Under a quadcopter hangs a video transmitter board that needs cover from the ground and air for its 4 W, in surroundings up to 40 °C. The board is 30 mm square, with its underside 10.5 mm above the floor and a metal shield reaching 2.2 mm lower. Four M2 screws on a 25.5 mm square come down through it; two end 4.9 mm above the floor and two 6.3 mm. Soft grommets 4.2 mm across stand 1.2 mm out below the board and need a seat at each screw. Propeller tips pass 17.5 mm from the board's centre, opposite the middle of each side. The tray carries only two light boards, this one and the flight board above it, and must not touch the floor when the craft stands. Make 800 yearly.

Four posts, a thin floor and slots make a shape that prints in PA12 powder without a tool, which suits 800 a year.

The tray's sides are 30.9 mm apart, so they stay 2 mm inside the propeller tips. Its underside is 4 mm above the floor. Floor and rim are about 1 mm thick, and the rim is only 3.2 mm high, so air also enters between tray and board. Four slots of 24 x 3.4 mm open over a third of the floor, and 3.3 mm of air lies between floor and shield.

At each screw a post 5.6 mm across rises to 9.3 mm above the floor and seats the grommet. The screws end at two heights, so I use sleeve nuts: a 3.2 mm hole lets the sleeve reach up to the shorter screws. The nut heads lie in recesses 1 mm deep, clear of the ground.

The part in build123d (millimetres):

```python
"""Video tray. z = 0 is its underside, 4 mm above the floor; TRAY_Z, TRAY_RIM_Z and TRAY_POST_Z count from the floor."""

from build123d import *

STACK_PITCH = 25.5  # the whoop board pattern: 25.5 mm square, M2
WALL = 1.2
PLAY = 0.2  # round what slides into a printed fitting
TRAY_Z, TRAY_RIM_Z, TRAY_POST_Z, TRAY_POST_D = 4, 7.2, 9.3, 5.6
SLEEVE_D = 3
SLEEVE_HEAD_D = 4
SLEEVE_SUNK = 1

side = STACK_PITCH + TRAY_POST_D
with BuildPart() as tray:
    with BuildSketch():
        RectangleRounded(side - 0.2, side - 0.2, TRAY_POST_D / 2)
    extrude(amount=TRAY_RIM_Z - TRAY_Z)
    chamfer(tray.edges().group_by(Axis.Z)[0], 0.6)
    with BuildSketch(Plane.XY.offset(1)):
        RectangleRounded(side - 2 * WALL, side - 2 * WALL, 2)
    extrude(amount=5, mode=Mode.SUBTRACT)
    # Cooling windows
    with BuildSketch():
        with GridLocations(4.8, 0, 4, 1):
            SlotOverall(24, 3.4, rotation=90)
    extrude(amount=1, mode=Mode.SUBTRACT)
    with GridLocations(STACK_PITCH, STACK_PITCH, 2, 2):
        Cylinder(TRAY_POST_D / 2, TRAY_POST_Z - TRAY_Z, align=(Align.CENTER, Align.CENTER, Align.MIN))
        with Locations((0, 0, TRAY_POST_Z - TRAY_Z)):
            Hole((SLEEVE_D + PLAY) / 2)
        Cylinder((SLEEVE_HEAD_D + PLAY) / 2, SLEEVE_SUNK, align=(Align.CENTER, Align.CENTER, Align.MIN), mode=Mode.SUBTRACT)

result = tray.part
```
